An acetal wheel of a pool cleaner turns at 28 rpm on a fixed ASA post, under water with some grit and no grease, and this bearing sits between them. Measured outward from the chassis wall, the post runs from a 41 mm foot at 1 mm to its end at 35 mm, and tapers from 25.0 to 24.2 mm across; a slot 3.4 mm wide and 6.5 mm deep crosses its hollow end, whose wall is 2 mm thick. The wheel's bore runs from 3 to 34.6 mm and tapers from 30.6 to 29.9 mm. A 42 mm disc on the post's end keeps everything on; its own two keys, 3 mm wide and 21.1 mm across their outer faces, reach 3 mm deep into the same slot. The worst load is 150 N across the axis, when the cleaner is set down hard. We need 120,000 a year.

Wear should fall on a cheap piece and not on the chassis post, so the bushing must stand still on the post and let only the wheel slide. Two lugs, 3 mm wide, drop into the post's slot and key it. Their inner faces stand 21.6 mm apart, which clears the disc's keys by 0.25 mm a side; at 21.0 mm the keys would run into them by 0.05 mm a side and wedge them outward. That still leaves 1.3 mm of each lug in the post's wall.

HDPE hardly takes up water. Nylon can grow by some 2 per cent, or 0.6 mm on this diameter, and would close the running play of about 0.24 mm. It also makes an unlike pair with the acetal wheel. The water lubricates it: 150 N over 30 x 31 mm is only 0.16 MPa.

It is moulded with a 2.6 mm wall, and both faces taper with the post and the bore, so the draft costs no fit. A flange of 37 mm, 1.5 mm thick, keeps the wheel's hub off the chassis. Both ends have a lead-in for assembly.

CAD program (CadQuery, mm):

```python
"""Front bushing. ."""

from math import radians, tan
import cadquery as cq

WALL = 2.5
DRAFT = 0.6
POST_D, POST_L, POST_FOOT, BUSH_D = 25, 35, 1, 30.4

slope = tan(radians(DRAFT))
length = POST_L - POST_FOOT
bore_r = (POST_D + 0.1) / 2
bush_r = BUSH_D / 2
tip_r = (BUSH_D - 0.7) / 2 - 0.6

# heights of the 45 degree chamfers, where they meet the drafted walls
lead_in = 0.6 / (1 - slope)
lead_on = (bush_r - length * slope - tip_r) / (1 - slope)

body = (
    cq.Workplane("XZ")
    .polyline([
        (bore_r + 0.6, POST_FOOT),
        (37 / 2, POST_FOOT),
        (37 / 2, WALL),
        (bush_r - (WALL - POST_FOOT) * slope, WALL),
        (tip_r + lead_on, POST_L - lead_on),
        (tip_r, POST_L),
        (bore_r - length * slope, POST_L),
        (bore_r - lead_in * slope, POST_FOOT + lead_in),
    ])
    .close()
    .revolve(360, (0, 0, 0), (0, 1, 0))
)

# lugs, which end clear of the disc's keys
lugs = (
    cq.Workplane(cq.Plane((0, 0, POST_L), (1, 0, 0), (0, 0, -1)))
    .pushPoints([(0, POST_D / 2 - 0.4), (0, -(POST_D / 2 - 0.4))])
    .rect(3, 2.6)
    .extrude(6, taper=DRAFT)
)

result = body.union(lugs)
```
